Every finger of a prosthetic hand turns on a base that plugs into the knuckle fairing, so that a technician can change the finger. 1,400 a year, all alike.

From the spindle's axis, x to the fingertips and y to the back of the hand:
- Spindle 2.5 mm. A fixed worm wheel, 4 mm wide, sits on it, and a 2 mm pin, 12 mm long, through (-1.85, -4.3) keys it.
- The finger's bracket is 8.4 mm wide at its lugs, reaches 15.6 mm back from the spindle and swings from 20° to 110° off the palm. The base must stop it at both ends, against 0.98 Nm.
- The bracket carries a hood and the finger's tube. Measured from the spindle's axis toward the finger's back, the hood's rim lies at 4 mm and must clear the base; the bracket's flange and the tube's lip lie at 3.6 mm.
- Fairing: a recess 15.1 mm wide with its floor at x = -23.5, then a pocket 9.5 x 7.15 mm to x = -32.6. An M3 screw comes from the back at x = -27.8.
- Two motor leads, 0.6 mm thick, cross the joint with slack and must stay off the worm.
- Grip load: 10.8 N at the fingertip, 80 mm from the spindle.

The wheel's key pin is loaded most when the finger is driven against a stop: 0.98 Nm over a radius of 4.68 mm is 209 N. The base holds it in 3.9 mm of solid nylon on each side, so the seats see about 13 MPa. Glass-filled PA6 bears that without creeping loose, and at 1,400 a year a mould pays. Spindle and pin seats are drilled and reamed afterwards, since they lie across the mould's draw and must line up with the holes in the wheel.

The mould parts between palm and back. So the gear room, the wheel's slot and the lead slots all open toward the back, with draft. The lead slots are 1 mm wide and lie in the cheeks, with a wall between them and the worm.

Open, the bracket lands on two ribs in the gear room. Shut, its flange and the tube's lip land on the front edge of the cheeks. Both stops are part of the moulding.

A tang, 9 mm wide and 7 mm deep, plugs into the fairing. It holds a captive M3 nut from below, so one screw releases the finger.

CAD program (build123d, mm):

```python
"""Finger base."""

import math
from build123d import *

OPEN_ANGLE, TRAVEL = 20, 90  # knuckle
SHUT_ANGLE = OPEN_ANGLE + TRAVEL
DRAFT, LEAD_IN = 1, 0.25
WHEEL_WIDTH = 4
SPINDLE_D = 2.5
WHEEL_PIN_D = 2
WHEEL_PINS = [(-1.85, -4.3), (-4.3, -2.4)]  # the first is bonded in the wheel and keys it to this base; the second is not used here
LOWER_LIMB = -6.4
LUG_OUT = 4.2
FLANGE_LOW = 3.6
BASE_HALF = 7.25
BASE_FOOT = -23.5
BASE_FACE = -7
BASE_CORNER = 4
CHEEK_R, CHEEK_IN, BASE_FLOOR, WHEEL_SLOT_END = 3.4, 4.35, -16.4, -10.5
FRONT_WALL = [(6, -5.7), (1, -4.3), (-0.8, -2.85), (-2.2, -2.35), (-4.3, -2.35), (-7, -4.8)]  # its inner face
STOP_RIB, LAND_FROM, LAND_EDGE = 2.3, 2.3, 1.2  # open, the bracket's lower limb lands on two ribs; shut, its flange and the tube's lip on a land
TANG_END, TANG_DEPTH, TANG_HALF, TANG_SCREW, NUT_HALF, NUT_DEPTH = -32.3, 3.5, 4.5, -27.8, 2.8, 2.5  # the tang plugs into the fairing
FOOT_CORE = (-21.2, -18.6, -4, 2.6)  # x from and to, y, half width
POCKET_Z, POCKET_WIDTH, POCKET_HUB, POCKET_FLOOR = 5.8, 1, 2.9, -2.5
RAMP_FROM = -11
RAMP_ANGLE = 127


def polar(r, angle):
    return (r * math.cos(math.radians(angle)), r * math.sin(math.radians(angle)))


def turned(point, angle):
    c, s = polar(1, angle)
    return (point[0] * c - point[1] * s, point[0] * s + point[1] * c)


def outline(corners):
    """A face through corners (x, y), or (x, y, radius) where they are rounded."""
    with BuildSketch() as face:
        Polygon(*[c[:2] for c in corners], align=None)
        for x, y, radius in (c for c in corners if len(c) > 2):
            fillet(face.vertices().sort_by_distance((x, y, 0))[0], radius)
    return face.sketch


def prism(face, axis, low, high):
    """The face drawn along an axis from low to high. Its own axes are y, z along "X"; x, z along "Y"; x, y along "Z"."""
    plane = {"X": Plane.YZ.offset(low), "Y": Plane.XZ.offset(-high), "Z": Plane.XY.offset(low)}[axis]
    return Solid.extrude(plane * face.face(), plane.z_dir * (high - low))


def rod(d, start, end):
    way = Vector(end) - Vector(start)
    return Solid.make_cylinder(d / 2, way.length, Plane(start, z_dir=way))


def mouth(d, x, y, z):
    """The lead-in of a hole along z, on the face at that height."""
    return Solid.make_cone(d / 2, d / 2 + LEAD_IN + 0.5, LEAD_IN + 0.5, Plane((x, y, z - LEAD_IN)))


def tapered(first, x0, second, x1):
    """A straight loft along x between two sections in (y, z)."""
    return Solid.make_loft([Plane.YZ.offset(x) * face.face().outer_wire() for face, x in ((first, x0), (second, x1))], ruled=True)


def blade(x0, x1, y, half, draft=DRAFT):
    """A core of rectangular section that is drawn out toward x0: y and half are its sizes at its tip x1."""
    more = abs(x1 - x0) * math.tan(math.radians(draft))
    ends = [outline([(y[0] - k, -half - k), (y[1] + k, -half - k), (y[1] + k, half + k), (y[0] - k, half + k)]) for k in (more, 0)]
    return tapered(ends[0], x0, ends[1], x1)


def cheek_line(knuckle, x=None, y=None, r=CHEEK_R):
    """A point of the base on the line y = r of the digit, at that knuckle angle."""
    ny, nx = polar(1, knuckle)
    return ((r - ny * y) / nx, y) if x is None else (x, (r - nx * x) / ny)


def base_side(open_angle, foot, r=CHEEK_R):
    """The cheek: clear of the hood when the digit is open, round the spindle, and the land on which the digit stops when it is shut."""
    middle = (open_angle + SHUT_ANGLE) / 2
    nose = polar(r / math.cos(math.radians(SHUT_ANGLE - middle)), 90 - middle)
    land = [(*cheek_line(SHUT_ANGLE, y=BASE_FACE, r=FLANGE_LOW), LAND_EDGE), turned((LAND_FROM, FLANGE_LOW), -SHUT_ANGLE), turned((0.5, r), -SHUT_ANGLE)]
    return outline([(foot, BASE_FACE), *land, (*nose, r), cheek_line(open_angle, x=foot, r=r)])


def stop_rib(open_angle):
    """Seen along the spindle: what lies under the bracket's lower limb when the digit is open."""
    near, far = WHEEL_SLOT_END - 0.3, BASE_FLOOR - 1.5
    return outline([(near + 0.1, BASE_FACE + 1), cheek_line(open_angle, x=near, r=LOWER_LIMB), cheek_line(open_angle, x=far, r=LOWER_LIMB), (far, BASE_FACE + 1)])


def waisted(x, y, half):
    """A block along y that is widest on the parting plane y = 0."""
    lean = math.tan(math.radians(DRAFT))
    plan = lambda k: outline([(x[0] + k, k - half, 1), (x[1], k - half), (x[1], half - k), (x[0] + k, half - k, 1)])
    return Solid.make_loft([Plane.XZ.offset(-at_y) * plan(abs(at_y) * lean).face().outer_wire() for at_y in (y[0], 0, y[1])], ruled=True)


def base_form():
    lean = math.tan(math.radians(0.55))
    across = outline([(BASE_FACE, -BASE_HALF + 7 * lean, BASE_CORNER), (0, -BASE_HALF), (14, -BASE_HALF + 14 * lean),
                      (14, BASE_HALF - 14 * lean), (0, BASE_HALF), (BASE_FACE, BASE_HALF - 7 * lean, BASE_CORNER)])
    with BuildPart() as form:
        extrude(base_side(OPEN_ANGLE, BASE_FOOT), 8, both=True)
        add(prism(across, "X", BASE_FOOT, 5), mode=Mode.INTERSECT)
        add(prism(outline([(BASE_FOOT, 0), (BASE_FOOT + 14 * lean, 14), (BASE_FOOT - 1, 14), (BASE_FOOT - 1, -14), (BASE_FOOT + 14 * lean, -14)]), "Z", -8, 8), mode=Mode.SUBTRACT)
        add(waisted((TANG_END, BASE_FOOT + 1), (-TANG_DEPTH, TANG_DEPTH), TANG_HALF))
    return form.part


def gear_room(back, wall, play=0.0):
    """Between the cheeks: the room in which bracket and worm swing, the pads beside the lugs, and the wheel's slot. Moulded, it has draft; play is not used here."""
    lean = 0 if play else math.tan(math.radians(0.55))
    side = outline([*((x, y - play) for x, y in wall), (BASE_FLOOR - play, wall[-1][1] - play), (BASE_FLOOR - play - 0.2, back), (wall[0][0], back)])
    widening = lambda half, y: outline([(y, -half), (back, -half - (back - y) * lean), (back, half + (back - y) * lean), (y, half)])
    with BuildPart() as room:
        extrude(side, 8, both=True)
        add(prism(widening(CHEEK_IN + play, -6), "X", -20, 8), mode=Mode.INTERSECT)
        for z in () if play else (LUG_OUT + 0.1, -LUG_OUT - 2.1):
            add(prism(outline([(-2.4, -6), (2.4, -6), (2.3, 2.3, 2.2), (-2.3, 2.3, 2.2)]), "Z", z, z + 2), mode=Mode.SUBTRACT)
        add(prism(widening(WHEEL_WIDTH / 2 + 0.1 + play, BASE_FACE - 0.5), "X", WHEEL_SLOT_END, 6))
    return room.part


def upright(x, y, z):
    """A core that is drawn out toward the back: x and z are its sizes at its tip y."""
    return Rot(0, 0, -90) * Pos(0, 0, (z[0] + z[1]) / 2) * blade(-15, -y, x, (z[1] - z[0]) / 2, 0.55)


def on_ramp(run, lift=0.0):
    """A point so far up the ramp in a cheek's slot, and so far above it."""
    x, y = turned((run, -lift), RAMP_ANGLE)
    return (RAMP_FROM + x, POCKET_FLOOR + y)


def lead_pocket(side):
    """The slot in one cheek, drawn out toward the back."""
    back, lean = 14, math.tan(math.radians(0.5))
    end = on_ramp((back - POCKET_FLOOR) / math.sin(math.radians(RAMP_ANGLE)))
    floor = outline([(CHEEK_R, back), (CHEEK_R, POCKET_HUB), (-POCKET_HUB, POCKET_HUB, POCKET_HUB), (-POCKET_HUB, POCKET_FLOOR, 2), (RAMP_FROM, POCKET_FLOOR, 4), end])
    low, top = POCKET_WIDTH / 2, POCKET_WIDTH / 2 + (back - POCKET_FLOOR) * lean
    walls = outline([(POCKET_FLOOR, -low), (back, -top), (back, top), (POCKET_FLOOR, low)])
    return Pos(0, 0, side * POCKET_Z) * (prism(floor, "Z", -2, 2) & prism(walls, "X", BASE_FOOT - 1, CHEEK_R))


def base_cores():
    """From the back: the gears' room between its two stop ribs, the hollow of the foot, and the slots in which the leads are laid."""
    low, high, floor, half = FOOT_CORE
    with BuildPart() as cores:
        add(gear_room(14, FRONT_WALL))
        for side in (1, -1):
            rib = outline([(-7, side * (STOP_RIB - 0.07)), (0, side * STOP_RIB), (0, side * BASE_HALF), (-7, side * BASE_HALF)])
            add(prism(stop_rib(OPEN_ANGLE), "Z", -8, 8) & prism(rib, "X", -20, 0), mode=Mode.SUBTRACT)
        for side in (1, -1):
            add(lead_pocket(side))
        add(upright((low, high), floor, (-half, half)))
    return cores.part


def nut_room():
    """From the palm side of the tang: the nut's hexagon, and the hole for the finger's screw."""
    with BuildPart() as room:
        with BuildSketch(Plane.XZ.offset(TANG_DEPTH - NUT_DEPTH)):
            with Locations((TANG_SCREW, 0)):
                RegularPolygon(NUT_HALF, 6, major_radius=False, rotation=30)
        extrude(amount=NUT_DEPTH, taper=-DRAFT)
        add(rod(3.2, (TANG_SCREW, -TANG_DEPTH, 0), (TANG_SCREW, TANG_DEPTH, 0)))
    return room.part


BASE_HOLES = [(0, 0, SPINDLE_D), (*WHEEL_PINS[0], WHEEL_PIN_D)]  # drilled after moulding

with BuildPart() as base:
    add(base_form())
    add(base_cores(), mode=Mode.SUBTRACT)
    add(nut_room(), mode=Mode.SUBTRACT)
    for x, y, d in BASE_HOLES:
        with Locations((x, y)):
            Hole(d / 2)
    add(mouth(SPINDLE_D, 0, 0, BASE_HALF), mode=Mode.SUBTRACT)

result = base.part
```
